A 60 × 50 × 2 mm box tube braces the frame of a flying camera dolly between two uprights, and its open ends have nothing for a screw to hold. This piece gives each end its threads: two M5 × 12 screws come through the upright's 2 mm wall, 28 mm apart on the wide centre line, and one M5 × 10 screw comes through each wide wall of the tube, 7 mm from its end. Crews may lift the 34 kg dolly by the tube, which puts 500 N of shear on each end in a jerk, and 20 pieces are needed a year.

I make it a solid 6061-T6 block that sits flush with the tube's end, so the upright's screws pull tube and block against the upright together.

The tube's bore is 56 × 46 mm. The block is 55.6 × 45.6 mm, with 0.2 mm play a side for the raw tube, and its corners are rounded to 4 mm.

Its 14 mm thickness follows from the screws. The upright's screws reach 10 mm in, twice their diameter, and the wall screws sit in the middle of the thickness, 7 mm from each face. Two M5 threads run right through for the upright. One more enters each wide side, 12 mm deep, on the centre line, where it misses the other two. The lifting load puts 250 N on each upright screw, about 18 MPa in shear.

CAD program (CadQuery, mm):

```python
"""Crossbar plug. ."""

import cadquery as cq

TUBE_D = 60
TUBE_WALL = 2
PLUG_PLAY = 0.2  # a side, in a raw tube's bore
CROSSBAR_H = 50
CROSSBAR_PLUG_L = 14
CROSSBAR_SCREW_Y = 14
BOTH = (1, -1)

deep, high = (size - 2 * (TUBE_WALL + PLUG_PLAY) for size in (TUBE_D, CROSSBAR_H))
plug = (
    cq.Workplane("YZ")
    .rect(deep, high)
    .extrude(-CROSSBAR_PLUG_L)
    .edges("|X")
    .fillet(4)
    .faces(">X")
    .workplane(origin=(0, 0, 0))
    .pushPoints([(s * CROSSBAR_SCREW_Y, 0) for s in BOTH])
    .hole(5)
)
for side in (">Z", "<Z"):
    plug = plug.faces(side).workplane(origin=(-CROSSBAR_PLUG_L / 2, 0, 0)).hole(5, 12)

result = plug
```
